This is the inner wall of a pipe crawler's lower track. It ties gear head, motor plug and idler together and hangs the track on two legs, about 600 N each. The track leans 38° and must also stand on a flat floor; its belt is 38 wide, with shoulders rounded to 2 mm, and runs 33 mm from the track's axis. This wall is on the low side, its inner face 24 mm from the belt's middle.

From the idler's axle, along the track and away from the pipe wall: M5 threads in plug and gear head at 80 and 279.5, heights ±10; a wear-strip backing with M3 threads at 70 to 250, every 45, height −18; legs centred at 52 and 250, each with M5 threads 12 apart, the lower at 41, or 24 higher for large pipes. The 10 mm axle moves from −4 to +19 for tension and belt changes, pulled by an M3 screw. A motor lead leaves between the idler and the plug, which begins at 74. The sprocket's rim begins at 290. Twenty a year.

The job is mostly holes in a flat wall, so I laser-cut 6 mm stainless 304. It stands wet grit and is stiff enough to be thin beside the belt.

Toward the pipe the edge stops 22.5 mm from the track's axis; on the other side it is at 25. Leaning 38°, the lower corner then clears a flat floor by 0.7 mm. At 25 it would touch before the belt did.

Two ears, 24 wide, reach 88 mm from the track's axis and carry the legs. Each has four holes, so a leg can be bolted 24 mm further out.

The axle's slot is 10.3 wide and covers the whole travel. Beyond it the plate tapers to a flat nose, and a 3.4 mm hole drilled lengthwise through the nose guides the tension screw, with 1.3 mm of metal on either side. A 20 × 24 window at 45 lets the lead out. The plate ends at 287, 3 mm short of the sprocket's rim.

The part in build123d (millimetres):

```python
"""Side plate. The inner plate of a lower track; the motor's lead leaves by its window."""

import math
from build123d import *

LEFT = (-1, 0, 0)
UP = (0, 0, 1)
CLEARANCE = {3: 3.4, 4: 4.5, 5: 5.5, 6: 6.6, 8: 9, 12: 13}
TRACK_LENGTH = 320
TRACK_INSIDE = 24
PLATE_T = 6
PLATE_HALF = 25
PLATE_LOW = 22.5
PLATE_NOSE = (19, 12)
AXLE_END, AXLE_TRAVEL, PULL_SCREW_X, LEAD_WAY, LEAD_WAY_Y = 10, (-4, 19), 27, (20, 24, 4), 45  # run forward, the axle lets the belt over the flanges
GEAR_BLOCK, GEAR_BACK = 33, 48  # the gear head's block, from the sprocket's axis
PLUG_T = 12
PLUG_Y = 74
PLATE_SCREW_Y = (PLUG_Y + PLUG_T / 2, TRACK_LENGTH - (GEAR_BLOCK + GEAR_BACK) / 2)
PLATE_SCREW_Z = 10
STRIP_BACK = 21
SKID_H = 6
SKID_SCREW_Y = [70 + 45 * k for k in range(5)]
SKID_Z = SKID_H / 2 - STRIP_BACK
TRACK_Y = 123
LEG_T = 10
LEG_SCREW_Z = (41, 53)
LEG_KNEE = 64
EAR_W = 24
LEG_LONGER = 24  # in the ears' upper holes the legs are so much longer, for DN 600
EAR_TOP = LEG_KNEE + LEG_LONGER
BULKHEAD_T = 12
BULKHEAD_Y = (158, 378)
LEG_Y = (BULKHEAD_Y[0] + BULKHEAD_T, BULKHEAD_Y[1] - LEG_T)


def level(spots, z):
    return [(x, y, z) for x, y in spots]


def neighbours(points):
    for before, here, after in zip([points[-1], *points], points, [*points[1:], points[0]]):
        at = Vector(here[:2])
        yield at, (Vector(before[:2]) - at).normalized(), (Vector(after[:2]) - at).normalized(), here[2] if len(here) > 2 else 0


def outline(*points):
    """A sketch on XY through (x, y), or (x, y, radius) for a rounded corner."""
    ends, edges = [], []
    for at, back, on, radius in neighbours(points):
        half = math.radians(back.get_angle(on)) / 2
        reach = radius / math.tan(half) if radius else 0
        ends.append((at + back * reach, at + on * reach))
        if radius:
            edges.append(Edge.make_three_point_arc(ends[-1][0], at + (back + on).normalized() * radius * (1 / math.sin(half) - 1), ends[-1][1]))
    edges += [Edge.make_line(a[1], b[0]) for a, b in zip(ends, [*ends[1:], ends[0]]) if (a[1] - b[0]).length > 1e-6]
    return Face(Wire(edges))


def half_section(*points):
    """The sketch of a turned piece on XZ through (r, z), or (r, z, chamfer)."""
    path = []
    for at, back, on, chamfer in neighbours(points):
        path += [at + back * chamfer, at + on * chamfer] if chamfer else [at]
    return Face(Wire.make_polygon([(p.X, 0, p.Y) for p in path]))


def bore(spots, way, *wall):
    """Cuts a round hole at each spot of a face that looks along way; wall is (diameter, depth) from the mouth down."""
    closed = [(wall[-1][0] / 2, -wall[-1][1]), (0, -wall[-1][1])] if wall[-1][0] else [(0, -wall[-1][1])]
    cutter = Solid.revolve(half_section((0, -wall[0][1]), *((d / 2, -z) for d, z in wall[:-1]), *closed), 360, Axis.Z)
    with Locations(*(Plane(spot, z_dir=way).location for spot in spots)):
        add(cutter, mode=Mode.SUBTRACT)


def drill(spots, way, d, depth):
    bore(spots, way, (d, 0), (d, depth))


EAR_Y = [y + LEG_T / 2 - TRACK_Y for y in LEG_Y]
PLATE_END = TRACK_LENGTH - GEAR_BLOCK
PLATE_SCREWS = [(y, s * PLATE_SCREW_Z) for y in PLATE_SCREW_Y for s in (-1, 1)]
EAR_SCREWS = [(y, z + longer) for y in EAR_Y for longer in (0, LEG_LONGER) for z in LEG_SCREW_Z]
EARS = [(y + s * EAR_W / 2, z, r) for y in reversed(EAR_Y) for s, z, r in ((1, PLATE_HALF, 6), (1, EAR_TOP, 10), (-1, EAR_TOP, 10), (-1, PLATE_HALF, 6))]


def axle_slot():
    SlotCenterPoint((sum(AXLE_TRAVEL) / 2, 0), (AXLE_TRAVEL[1], 0), AXLE_END + 0.3)


def side_plate(low, half, nose, shoulder, window, ears):
    """x runs from the idler to the sprocket; the nose tapers from the shoulder on, and has a flat for the screw that pulls the axle."""
    reach, tip = nose
    extrude(outline((PLATE_END, -low, 3), (PLATE_END, half, 3), *ears, (shoulder, half, 20), (-reach, tip, 8), (-reach, -tip, 8), (shoulder, -low, 20)), PLATE_T, dir=UP)
    with BuildSketch() as openings:
        axle_slot()
        with Locations((LEAD_WAY_Y, 0)):
            RectangleRounded(LEAD_WAY[0], window, LEAD_WAY[2])
    extrude(openings.sketch, PLATE_T, mode=Mode.SUBTRACT)
    drill([(-reach, 0, PULL_SCREW_X - TRACK_INSIDE)], LEFT, CLEARANCE[3], reach)


with BuildPart() as plate:
    side_plate(PLATE_LOW, PLATE_HALF, PLATE_NOSE, -4, LEAD_WAY[1], EARS)
    drill(level(PLATE_SCREWS + EAR_SCREWS, PLATE_T), UP, CLEARANCE[5], PLATE_T)
    drill([(y, SKID_Z, PLATE_T) for y in SKID_SCREW_Y], UP, CLEARANCE[3], PLATE_T)

result = plate.part
```
